Two of these, one on each side, tie the sheet-metal connector box of an industrial robot to its cast pedestal; at 1,500 robots that makes 3,000 a year. Take the middle one of three M6 threads in the pedestal's rear face as datum. The other two lie 66 mm above and below it. The box's side wall stands square to that face, with its outer surface 14 mm inboard of the threads, and begins 19 mm behind the face. It has two M4 nuts, 39 mm behind the face and 22 mm above and below the datum. The box's sheets weigh about 1.5 kg, and its place varies by a few tenths of a millimetre. Coolant splashes the area.

Two faces at a right angle and a load of a few newtons call for a folded angle. It is laser-cut from 2 mm DC01, bent once, tumbled and painted against the coolant.

The short leg lies on the pedestal and is 24 mm wide, which leaves 10 mm from the M6 holes to the edge. The long leg runs 61 mm back along the outside of the box and bridges the 19 mm of open space before it. At 148 mm long, the bracket reaches 8 mm past the outer M6 holes.

The holes are 7 mm for M6 and 5 mm for M4. That gives half a millimetre of play each way, enough to take up the box's scatter.

Every hole lies symmetrically about mid-height. Turned upside down, the same piece fits the other side, so one blank and one bend program serve both.

The model, in CadQuery:

```python
"""Box bracket. The middle M6 thread opens at x 195, y 128, z 0; x points rearward from the pedestal's face, y outboard and z up."""

import cadquery as cq

BLOCK_X = 195
NECK_X = 222
BOX_HALF = 114
SHEET = 2

BRACKET_SCREW_Y, BRACKET_PITCH = 128, 66
BRACKET_SCREWS = [(BRACKET_SCREW_Y, k * BRACKET_PITCH) for k in (-1, 0, 1)]
BOX_SIDE_SCREWS = [(NECK_X + 12, z) for z in (-22, 22)]

# A bent sheet; the inner bend radius is one thickness.
strip = (
    cq.Workplane("XY")
    .moveTo(BLOCK_X, 138)
    .lineTo(BLOCK_X, BOX_HALF + 2 * SHEET)
    .tangentArcPoint((BLOCK_X + 2 * SHEET, BOX_HALF), relative=False)
    .lineTo(256, BOX_HALF)
    .lineTo(256, BOX_HALF + SHEET)
    .lineTo(BLOCK_X + 2 * SHEET, BOX_HALF + SHEET)
    .tangentArcPoint((BLOCK_X + SHEET, BOX_HALF + 2 * SHEET), relative=False)
    .lineTo(BLOCK_X + SHEET, 138)
    .close()
    .extrude(74, both=True)
)

result = (
    strip
    .copyWorkplane(cq.Workplane("YZ", origin=(BLOCK_X, 0, 0)))
    .pushPoints(BRACKET_SCREWS)
    .circle(7 / 2)
    .cutBlind(SHEET + 0.1)
    .copyWorkplane(cq.Workplane("XZ", origin=(0, BOX_HALF + SHEET, 0)))
    .pushPoints(BOX_SIDE_SCREWS)
    .circle(5 / 2)
    .cutBlind(SHEET + 0.1)
)
```
